A cord spool sits on a gearmotor's shaft in a robot hand, and its free end needs support. Datum: the spool's axis, and the mount's face that your part stands on; y right, z up.

- Bearing 10 × 15 × 4 round the spool's end, from 5.2 to 9.2 mm above the face. It takes 300 N, up and to the left.
- Spool: 18 mm across, up to 4.9 mm.
- Mount: M2.5 threads at (−13.5, −7.5) and (8.2, 10.1); 2.5 mm dowels at (−14.5, −3.7) and (−9, −11).
- The mount's bridge fills all above z 5.5 where y is under −1.5, and all above z −1.1 left of y −15.5, except within 9.6 mm of the axis.
- Encoder board: underside at 11.2 mm, M2 screws at (−12.9, 2.4) and (2.5, 10.3).

The cord leaves the spool up and to the left, 3.1 mm above the face. Its knot must stay within reach from below right. Thirty a year.

A bearing seat that must line up with a motor shaft should be bored in the same piece, and at the same clamping, as its dowel holes. So this is one milled block of 7075-T6.

A deck stands on two feet over the spool, 7.5 mm high in all. Between them, one opening lets the cord out and the other gives access to the knot. Inside, the room is 19.2 mm across, 0.6 mm clear of the spool all round and 0.3 mm above it.

The seat is bored to 14.995 mm from below, for a light press. A lip 0.5 mm thick with a 13.6 mm bore stops the bearing from moving outwards. The ring round it is 18.6 mm across, so it passes the mount's bridge.

A milling cutter can't make a sharp inner corner. So the corners have a radius of 1 mm where the ring meets the deck's edges and a post, and beside the cord's opening. That clears the bridge by 0.15 mm; a radius of 2 mm would touch it.

The 300 N acts 7.2 mm above the face and tips the part with 2.16 N m. The dowels fix its place and two M2.5 screws hold it down. Two posts, 4.4 mm across and tapped M2, carry the encoder board.

The model, in build123d:

```python
"""Bearing carrier. A deck on two feet over the spool, with the seat of its bearing and the posts of the encoder board. Between the feet the cord leaves, and its knot is reached.

x points away from the mount's face, which is at x = -5.5. The spool's axis is at y = 14.5, z = -31."""

import math
from collections import namedtuple
from build123d import *

RING_PRESS, SLIP = 0.005, 0.02                    # how far the seat is bored under the bearing's size; play of the dowels in their holes
MOTOR_Y = 14.5
MOTOR_Z = -31
PLATE_X = -5.5
SPOOL_X = (-6.7, -5.2, -0.6, -0.3, 3.9)           # hub, flanges, shoulder, journal and its end
SPOOL_BEARING = (10, 15, 4)
CARRIER_R, CARRIER_DECK, CARRIER_END, CARRIER_LIP, CARRIER_ROOM = 9.3, 2, 4.2, 13.6, 9.6
CARRIER_SCREWS, CARRIER_DOWELS, CARRIER_DOWEL = [(1, -38.5), (22.7, -20.9)], [(0, -34.7), (5.5, -42)], (2.5, 6)
CARRIER_CORNER = 1                                # radius of the inner corners, for the cutter; 2 would touch the mount's bridge
ENCODER_X = 5.7
ENCODER_POSTS = [(1.6, -28.6), (17, -20.7)]
POST_R = 2.2
MOUNT_OUT = 25.3
MOUNT_TOP = -18.4
STRAP_Y = 13
KEEL_IN = -1
Bore = namedtuple("Bore", "kind d at way depth")
PITCH = {2: 0.4, 2.5: 0.45, 3: 0.5}
CLEAR = {2: 2.2, 2.5: 2.7, 3: 3.4, 6: 6.6}
LEAD_IN, DOWEL_FLOOR, DRILL_POINT = 0.3, 0.6, 140
X = Vector(1, 0, 0)
UP = (Align.CENTER, Align.CENTER, Align.MIN)
CUT = Mode.SUBTRACT


def pilot(d):
    """The drill that goes before a reamer."""
    return round(d - (0.1 if d < 3.5 else 0.2), 1)


def drill(holes):
    """Cuts holes: "plain", "flat" bottomed, a blind "tap" or a "thread" right through, "ream" right through,
    a blind reamed "dowel" hole, a bored "seat" with a flat floor, or a 90 degree "sink"."""
    for kind, d, at, way, depth in holes:
        with Locations(Plane(at, z_dir=way)):
            if kind == "sink":
                Cone(d / 2, d / 2 - depth, depth, align=UP, mode=CUT)
                continue
            Cylinder(d / 2, depth, align=UP, mode=CUT)
            if kind == "tap":
                Cylinder((d - PITCH[d]) / 2, depth + 2 * PITCH[d], align=UP, mode=CUT)
            if kind == "dowel":
                Cylinder(pilot(d) / 2, depth + DOWEL_FLOOR, align=UP, mode=CUT)
                with Locations((0, 0, depth + DOWEL_FLOOR)):
                    Cone(pilot(d) / 2, 0, pilot(d) / 2 / math.tan(math.radians(DRILL_POINT / 2)), align=UP, mode=CUT)
            if kind in ("ream", "dowel", "seat"):
                Cone(d / 2 + LEAD_IN, d / 2, LEAD_IN, align=UP, mode=CUT)


def outline(corners, plane=Plane.XY):
    """A sketch through corners (u, v), or (u, v, radius) where a corner is rounded."""
    with BuildSketch(plane) as sketch:
        with BuildLine():
            Polyline([c[:2] for c in corners], close=True)
        make_face()
        for corner in corners:
            if len(corner) == 3:
                fillet(sketch.vertices().sort_by_distance((*corner[:2], 0))[0], corner[2])
    return sketch.sketch


def joined(plan, other):
    """Two plans in one, with a radius for the cutter in the corners where they meet on the ring's edge."""
    both = plan + other
    return fillet([v for v in both.vertices() if math.isclose(math.hypot(v.Y - MOTOR_Y, v.Z - MOTOR_Z), CARRIER_R, abs_tol=0.001)], CARRIER_CORNER)


CARRIER_UNDER = SPOOL_X[3]
CARRIER_HOLES = [Bore("seat", SPOOL_BEARING[1] - RING_PRESS, (CARRIER_UNDER, MOTOR_Y, MOTOR_Z), X, SPOOL_BEARING[2]),
                 Bore("plain", CARRIER_LIP, (CARRIER_UNDER, MOTOR_Y, MOTOR_Z), X, CARRIER_END - CARRIER_UNDER),
                 *[Bore("plain", CLEAR[2.5], (PLATE_X, y, z), X, CARRIER_DECK - PLATE_X) for y, z in CARRIER_SCREWS],
                 *[Bore("ream", CARRIER_DOWEL[0] + SLIP, (PLATE_X, y, z), X, CARRIER_DECK - PLATE_X) for y, z in CARRIER_DOWELS],
                 *[Bore("tap", 2, (ENCODER_X, y, z), -X, 4.7) for y, z in ENCODER_POSTS]]

keel, strap, foot = KEEL_IN + 0.3, STRAP_Y + 0.4, -32.6
deck = outline([(-2.6, -34.6, 1), (keel, foot, CARRIER_CORNER), (keel, -26.3, 2), (strap, -26.3), (strap, MOUNT_TOP, 1.5), (MOUNT_OUT, MOUNT_TOP, 2.4), (MOUNT_OUT, -27, 3),
                (23.4, -33), (16.5, -40), (9, -44.6, 3), (3, -44.6, 3), (-2.6, -39.5, 3)], Plane.YZ)
cord_way = outline([(-5, foot), (3.3, foot), (7, -37.9, CARRIER_CORNER), (MOTOR_Y, MOTOR_Z), (8.4, -26), (-5, -26)], Plane.YZ)
knot_way = outline([(MOTOR_Y, MOTOR_Z), (8.5, -47), (29, -47), (29, -24.5)], Plane.YZ)
room = Plane.YZ * Pos(MOTOR_Y, MOTOR_Z) * Circle(CARRIER_ROOM)
# The ring runs into the second post. Each circle starts inside the other, so that their only corners are where they cross
post_y, post_z = ENCODER_POSTS[1]
toward = math.degrees(math.atan2(post_z - MOTOR_Z, post_y - MOTOR_Y))
ring = Plane.YZ * Pos(MOTOR_Y, MOTOR_Z) * Rot(0, 0, toward) * Circle(CARRIER_R)
post = Plane.YZ * Pos(post_y, post_z) * Rot(0, 0, toward + 180) * Circle(POST_R)
deck, ring = joined(deck, ring), joined(ring, post)
with BuildPart() as carrier:
    extrude(Pos(PLATE_X, 0, 0) * deck, CARRIER_DECK - PLATE_X, dir=X)
    for way in (room, cord_way, knot_way):
        extrude(Pos(PLATE_X, 0, 0) * way, CARRIER_UNDER - PLATE_X, dir=X, mode=CUT)
    extrude(Pos(CARRIER_DECK, 0, 0) * ring, CARRIER_END - CARRIER_DECK, dir=X)
    with BuildSketch(Plane.YZ.offset(CARRIER_DECK)):
        with Locations(ENCODER_POSTS):
            Circle(POST_R)
    extrude(amount=ENCODER_X - CARRIER_DECK)
    drill(CARRIER_HOLES)

result = carrier.part
```
